A scanning sensor stands on top of a patrol robot's head. Four of these parts hold its mounting plate above the tower's head plate, on a 92 mm square.

- Lower plate: 7.94 mm thick, flat on top, 6.6 mm holes. M6 × 20 screws come from below.
- Upper plate: its underside has round seats, 19.4 mm across and 2 mm deep, with 6 mm of metal and a 6.6 mm hole over each. M6 × 20 screws come from above.
- From the lower plate's top to the floor of the seats: 297 mm, alike within each set of four so that the sensor stands level.
- Load: 100 N sideways at the sensor, shared by the four.
- The sensor must not sway visibly while driving.
- Inside the head, dry.
- 96 a year.

Bar of 19.05 mm is a stock size, and it drops into the 19.4 mm seats as it comes. So the only work is to saw it to 297 mm and tap both ends. Sawing a set of four against one stop keeps them alike. I take 6061-T6, which taps cleanly and keeps weight off the top of the robot.

Each pillar takes 25 N. Held square at both ends, it bends with 25 × 297 / 2 = 3.7 N m. Its section modulus is 679 mm³, so the stress is 5.5 MPa. The sideways give is about 0.12 mm, so stiffness is no worry either.

The M6 × 20 screws reach 12 mm into the lower end and 14 mm into the upper. The threads are 19 mm deep in a 23 mm drilling, so no screw can bottom before it clamps.

CAD program (CadQuery, mm):

```python
"""Pillar."""

import cadquery as cq

HEAVY = 7.94
HEAD_Z = 1137
HEAD_TOP = HEAD_Z + HEAVY
PILLAR_D = 19.05
PILLAR_PILOT = (19.4, 2)
MAST_Z = 1440
PILLAR_THREAD, PILLAR_L = 19, MAST_Z + PILLAR_PILOT[1] - HEAD_TOP

pillar = (
    cq.Workplane("XY")
    .circle(PILLAR_D / 2)
    .extrude(PILLAR_L)
    .faces("<Z")
    .workplane()
    .cboreHole(5, 6, PILLAR_THREAD, depth=PILLAR_THREAD + 4)
    .faces(">Z")
    .workplane()
    .cboreHole(5, 6, PILLAR_THREAD, depth=PILLAR_THREAD + 4)
)

result = pillar
```
